- Steadies the lower end of a robot's tool shaft, which slides up and down 75 mm.
- The shaft is hardened and ground to 18.2 mm, with four shallow lengthwise ball grooves. A ball spline guides it about 120 mm higher up.
- The bush sits in the lower end of a steel sleeve: a 21 mm bore, 20 mm deep, ending at a shoulder with a 19 mm hole. The sleeve turns with the shaft, so they only slide on each other.
- Side load is up to about 100 N when the arm speeds up with a full gripper.
- It must stay put without extra parts and must not fight the ball spline.
- Dry indoor air, two shifts. Output is 400 a year.

The ball spline does the guiding, so this bush should touch the shaft only when a side load bends it. That asks for a small, sure clearance and a metal that is kind to a ground shaft: phosphor bronze, turned from bar.

The outside is 21.06 mm, so 0.06 mm of interference holds it in the 21 mm bore. I bore it to 18.3 mm. Pressing closes that by about 0.05 mm, which leaves about 0.05 mm of play on the 18.2 mm shaft.

It fills the 20 mm depth and stops on the shoulder. Pressure stays low: 100 N / (18.3 · 20 mm²) = 0.3 MPa. The wall is 1.4 mm. All edges are chamfered by 0.5 mm, so that the bush starts straight and the shaft enters without catching.

CAD program (build123d, mm):

```python
"""Sleeve bush, upright on the z axis. z is a height in the robot: the sleeve's lower end is at 388 and its shoulder at 408."""

import math
from collections import namedtuple
from build123d import *

Round = namedtuple("Round", "start outside inside reliefs threads ramp", defaults=((), (), (), None))
LEAD_IN = 0.5
DRIVE = 0.03
SLIDE = 0.02
KMK6 = (30, 1.5, 45, 9)
SLEEVE_LOWER = 420
BELT_PITCH = 5
PITCH_LINE = 0.42
PULLEY_TEETH = 39
PULLEY_FLANGE = (56, 66, 1)


def tip_d(teeth):
    return round(teeth * BELT_PITCH / math.pi - 2 * PITCH_LINE, 1)


PULLEY_D, FLANGE_SEAT = tip_d(PULLEY_TEETH), PULLEY_FLANGE[0] - SLIDE
TOOL_PULLEY = Round(395, [(FLANGE_SEAT, 398), (PULLEY_D, 412), (FLANGE_SEAT, 415), (37, SLEEVE_LOWER)], [(47, 397), (KMK6[0] + 0.03, SLEEVE_LOWER)])
SHAFT_D = 18.2
SLEEVE_START, BUSH_SEAT = TOOL_PULLEY.inside[0][1] - KMK6[3], 21  # height of the sleeve's lower end, flush with the nut that holds a belt pulley on the sleeve; diameter of the sleeve's bore
SLEEVE_BUSH = Round(SLEEVE_START, [(BUSH_SEAT + 2 * DRIVE, SLEEVE_START + 20)], [(SHAFT_D + 0.1, SLEEVE_START + 20)])  # pressed in, its bore closes to a play of 0.05
CUT = Mode.SUBTRACT


def spun(points):
    return Solid.revolve(Face(Wire.make_polygon([(r, 0, z) for r, z in points])), 360, Axis.Z)


def spin(points, at=(0, 0), mode=Mode.ADD):
    """Revolves a half section of (radius, z)."""
    add(spun(points).moved(Pos(*at)), mode=mode)


def drill(*kinds):
    for holes in kinds:
        r = holes.d / 2
        points = [(0, holes.depth + 0.3 * holes.d), (r, holes.depth)]
        if holes.ream:
            points += [(holes.ream / 2, holes.depth), (holes.ream / 2, 0)]
        elif holes.thread:
            major, _, length = holes.thread
            points += [(r, length), (major / 2, length), *([(major / 2, (holes.sink - major) / 2), (holes.sink / 2, 0)] if holes.sink else [(major / 2, 0)])]
        elif holes.counterbore:
            points += [(r, holes.counterbore[1]), (holes.counterbore[0] / 2, holes.counterbore[1]), (holes.counterbore[0] / 2, 0)]
        else:
            points += [(r, holes.sink / 2 - r), (holes.sink / 2, 0)] if holes.sink else [(r, 0)]
        tool = spun(points + [(points[-1][0], -0.4), (0, -0.4)])
        add([tool.moved(Plane(spot, z_dir=holes.way).location) for spot in holes.spots], mode=CUT)


def ramp_length(shape):
    k, d, angle = shape.ramp
    return (shape.outside[k][0] - d) / 2 / math.tan(math.radians(angle))


def contour(shape, side):
    """(radius, z) up a row of steps, with a lead-in on each corner that stands out; side is 1 outside and -1 inside."""
    points, z, steps = [], shape.start, shape.outside if side > 0 else shape.inside
    for k, (d, top) in enumerate(steps):
        r = d / 2
        below, above = (side * (r - steps[j][0] / 2) if 0 <= j < len(steps) else LEAD_IN for j in (k - 1, k + 1))
        if side > 0 and shape.ramp and shape.ramp[0] == k:
            points += [(shape.ramp[1] / 2, z), (r, z + ramp_length(shape))]
        else:
            points += [(r - side * min(below, LEAD_IN), z), (r, z + min(below, LEAD_IN))] if below > 0.05 else [(r, z)]
        points += [(r, top - min(above, LEAD_IN)), (r - side * min(above, LEAD_IN), top)] if above > 0.05 else [(r, top)]
        z = top
    return [p for p, q in zip(points, points[1:] + [None]) if not q or math.dist(p, q) > 1e-6]


def turn(shape):
    inside = contour(shape, -1) if shape.inside else [(0, shape.start), (0, shape.outside[-1][1])]
    spin(contour(shape, 1) + inside[::-1])
    for d, z0, z1 in shape.reliefs:
        spin([(d / 2, z0), (d / 2 + 4, z0), (d / 2 + 4, z1), (d / 2, z1)], mode=CUT)


def turned_piece(shape, *holes):
    with BuildPart() as piece:
        turn(shape)
        drill(*holes)
    return piece.part


result = turned_piece(SLEEVE_BUSH)
```
